- First gear on a tiny toy motor; it drives a plastic gear at 5 to 1.
- Datum: the motor's mounting face, measured along the shaft.
- Shaft: smooth steel, 0.8 mm across, ends at 4.0 mm. A nose on the motor, 2.2 mm across, reaches 0.5 mm.
- Mating gear: 40 teeth, module 0.3, 20° pressure angle, profile shift −0.5, centres 7.2 mm apart. Its teeth lie from 2.2 to 3.2 mm.
- Gearbox wall: a round hole about the shaft, 4.4 mm across, from the motor's face to 1.7 mm.
- 8,400 rpm in either direction; 0.22 mN m at stall.
- Runs dry, and must hold on the shaft without glue despite moulding scatter.
- 50,000 a year.

A ratio of 5 against 40 teeth fixes 8 teeth. So few would be badly undercut, so the profile is shifted by +0.5, which also matches the mate's −0.5 at 7.2 mm centres. Moulded acetal runs dry and costs little.

The hard part is the grip on a smooth 0.8 mm shaft. A round bore tight enough at every scatter could split the hub, which has only about 0.6 mm of wall under the teeth. So the bore is nearly shaft size, 0.78 mm, with three flats that are 0.12 mm tight and flatten locally.

The teeth are 2.4 mm long, to cover the mate with room to spare. A plain collar, 3.2 × 0.9 mm, lengthens the grip to about 3 mm and takes the gate on its rim, clear of the teeth. A gate stub of up to 0.5 mm there still clears the 4.4 mm hole by 0.1 mm. The collar ends 0.2 mm short of the motor's nose. The bore has its lead-in there, where the shaft enters.

CAD program (CadQuery, mm):

```python
"""Motor pinion. z = 0 is flush with the shaft's end, 4.0 mm from the motor's face; z points to the motor."""

import math
import cadquery as cq

PRESS = 0.04
LEAD = 0.3  # lead-in chamfer
PRESSURE_ANGLE = 20
BACKLASH = 0.1  # modules off each tooth
MOTOR_PINION = (0.3, 8, 0.5)
MOTOR_SHAFT_D = 0.8
MOTOR_PINION_L, MOTOR_COLLAR, MOTOR_GRIP = 2.4, (3.2, 0.9), 0.12  # the bore's three flats are tight by MOTOR_GRIP


def polar(r, degrees):
    return r * math.cos(math.radians(degrees)), r * math.sin(math.radians(degrees))


def tip_radius(gear):
    m, z, shift = gear
    return m * (z / 2 + shift + (0.9 if z < 12 else 1))


def half_tooth(gear, r):
    """Half the angle, in radians, that a tooth fills at radius r."""
    m, z, shift = gear
    a = math.radians(PRESSURE_ANGLE)
    b = math.acos(min(m * z / 2 * math.cos(a) / r, 1))
    return (math.pi / 2 + 2 * shift * math.tan(a) - BACKLASH) / z + math.tan(a) - a - math.tan(b) + b


def teeth(gear, width):
    """A spur gear's body with involute teeth about z; one tooth points along +x."""
    m, z, shift = gear
    root, tip = m * (z / 2 + shift - 1.25), tip_radius(gear)
    base = m * z / 2 * math.cos(math.radians(PRESSURE_ANGLE))
    middle = (base + tip) / 2

    def flank(k, side, r):
        return polar(r, 360 * k / z + side * math.degrees(half_tooth(gear, r)))

    outline = cq.Workplane("XY").moveTo(*flank(0, -1, root))
    for k in range(z):
        if k > 0:
            outline = outline.lineTo(*flank(k, -1, root))
        outline = (
            outline.lineTo(*flank(k, -1, base))
            .threePointArc(flank(k, -1, middle), flank(k, -1, tip))
            .lineTo(*flank(k, 1, tip))
            .threePointArc(flank(k, 1, middle), flank(k, 1, base))
            .lineTo(*flank(k, 1, root))
        )
    return outline.close().extrude(width)


def make_motor_pinion():
    """Three flats in its bore flatten on the smooth shaft, so that it grips whatever the scatter and the hub isn't split."""
    top, bore = MOTOR_PINION_L + MOTOR_COLLAR[1], MOTOR_SHAFT_D - PRESS / 2
    collar_d, collar_l = MOTOR_COLLAR
    collar = cq.Workplane("XY", origin=(0, 0, MOTOR_PINION_L)).circle(collar_d / 2).extrude(collar_l)

    flats = cq.Workplane("XY").polygon(3, (MOTOR_SHAFT_D - MOTOR_GRIP) / math.cos(math.pi / 3)).extrude(top)
    hole = cq.Workplane("XY").circle(bore / 2).extrude(top).intersect(flats)

    r = bore / 2 + LEAD
    lead_in = (
        cq.Workplane("XZ")
        .polyline([(0, top), (r, top), (0, top - r)])
        .close()
        .revolve(360, (0, 0), (0, 1))
    )
    return teeth(MOTOR_PINION, MOTOR_PINION_L).union(collar).cut(hole).cut(lead_in)


result = make_motor_pinion()
```
